- The ring on which a sampling head meets an asteroid. It also closes the gas channel above it. Datum: the ground face.
- Ring above: flat flange 5 mm over the datum, 305 mm across, with 35 holes of 2.9 mm on a 293 mm circle. A 1 mm step of 249.9 mm stands down from it.
- Its gas channel is open downward between 214 and 244 mm. The mouth's wall inside that is 214 mm across, and ends 0.5 mm over the datum.
- Gas leaves beside that wall as a thin, even sheet, through 300 to 400 mm² in all, at 1 bar at most.
- 24 round contact pads, 17.3 mm across and 2 mm thick, each with an M3 stud 3.5 mm long, must touch the ground first.
- Ground force: 77 N, perhaps on one edge.
- 1 a year.

Two edges make the gas slit, so roundness decides the process: the ring is turned, in aluminium. Its inner edge is 215 mm across. Against the 214 mm wall that leaves 0.5 mm, or 337 mm².

The ring is 5 mm thick. A recess 250 mm across and 3.5 mm deep fits over the step above, which centres it, and gives the gas a way to the slit. The lip that remains is 1.5 mm thick and 17.5 mm wide. At 1 bar it bends with 15 N mm per mm of rim, or 41 MPa.

The pads need full thickness for their studs. A 270 mm circle puts them just outside the recess, and 1.5 mm clear of the 35 M2.5 threads. Their seats are 1 mm deep, so each pad stands 1 mm proud and meets the ground first. The screws come from above, and no heads lie on the ground face.

The model, in build123d:

```python
"""Sole. z points toward the ground, and the ground face, the datum, lies at z = 70."""

import math
from build123d import *

HEAD_DEPTH = 70
EDGE = 0.3
DRILL_POINT = 118
SOLE = 305
MOUTH_D = 210
THROAT_WALL = 2
SOLE_Z = 65
CHANNEL, CHANNEL_H, NOZZLE = 250, 3.5, 0.5
CLOSURE_SCREWS = (2.5, 8, 35, 293, 0)
PADS, PAD, PAD_CIRCLE, PAD_DEPTH, PAD_STUD = 24, 17.5, 270, 1, (3, 3.5)
UP = (0, 0, 1)
AHEAD = (1, 0, 0)


def outline(corners, plane=Plane.XY):
    """A sketch through corners (u, v). A third number rounds the corner to that radius; a negative one chamfers it."""
    points, runs = [Vector(*c[:2]) for c in corners], []
    for k, (p, corner) in enumerate(zip(points, corners)):
        a, b = (points[k - 1] - p).normalized(), (points[(k + 1) % len(points)] - p).normalized()
        r, half = corner[2] if len(corner) > 2 else 0, math.radians(a.get_angle(b)) / 2
        if r > 0:
            runs.append([p + a * (r / math.tan(half)), p + (a + b).normalized() * (r / math.sin(half) - r), p + b * (r / math.tan(half))])
        else:
            runs.append([p - a * r, p - b * r] if r else [p])
    edges = []
    for run, after in zip(runs, runs[1:] + runs[:1]):
        if len(run) > 1:
            edges.append(Edge.make_three_point_arc(*run) if len(run) == 3 else Edge.make_line(*run))
        if (run[-1] - after[0]).length > 1e-6:
            edges.append(Edge.make_line(run[-1], after[0]))
    return plane * Face(Wire(edges))


def section(*corners, edge=EDGE):
    """Half the section of a round piece through corners (diameter, z), its square outside corners broken."""
    points = [(d / 2, z, *rest) for d, z, *rest in corners]
    around = list(zip(points[-1:] + points[:-1], points, points[1:] + points[:1]))
    sense = sum(p[0] * b[1] - b[0] * p[1] for _, p, b in around)
    broken = []
    for a, p, b in around:
        u, v = (p[0] - a[0], p[1] - a[1]), (b[0] - p[0], b[1] - p[1])
        square = abs(u[0] * v[0] + u[1] * v[1]) < 1e-6 and (u[0] * v[1] - u[1] * v[0]) * sense > 0
        broken.append((*p, -edge) if len(p) == 2 and p[0] and square else p)
    return outline(broken, Plane.XZ)


def facing(at, way, x=None):
    """A place whose z points along way."""
    return Location(Plane(origin=at, z_dir=way, x_dir=x))


def circle_of(screws, z, way=UP):
    _, _, count, across, first = screws
    return [Rot(0, 0, first + 360 * k / count) * facing((across / 2, 0, z), way, AHEAD) for k in range(count)]


def sink(places, *corners):
    """Takes a round hollow, given as (diameter, depth), out of the piece at each place."""
    hollow = Solid.revolve(outline([(0, 0), *[(d / 2, -depth) for d, depth in corners]], Plane.XZ), 360, Axis.Z)
    add([hollow.moved(place) for place in places], mode=Mode.SUBTRACT)


def point(d):
    return d / 2 / math.tan(math.radians(DRILL_POINT / 2))


def drilled(places, d, depth, blind=False):
    sink(places, (d, 0), (d, depth), (0, depth + blind * point(d)))


PAD_SEATS = circle_of((0, 0, PADS, PAD_CIRCLE, 0), HEAD_DEPTH)

lip = MOUTH_D + 2 * THROAT_WALL + 2 * NOZZLE
with BuildPart() as sole:  # it closes the plenum, and its lip leaves the nozzle slit round the mouth
    revolve(section((CHANNEL, SOLE_Z), (SOLE, SOLE_Z), (SOLE, HEAD_DEPTH, -1), (lip, HEAD_DEPTH), (lip, SOLE_Z + CHANNEL_H), (CHANNEL, SOLE_Z + CHANNEL_H)), Axis.Z)
    drilled(circle_of(CLOSURE_SCREWS, HEAD_DEPTH), CLOSURE_SCREWS[0], HEAD_DEPTH - SOLE_Z)
    drilled(PAD_SEATS, PAD, PAD_DEPTH)
    drilled(PAD_SEATS, PAD_STUD[0], HEAD_DEPTH - SOLE_Z)

result = sole.part
```
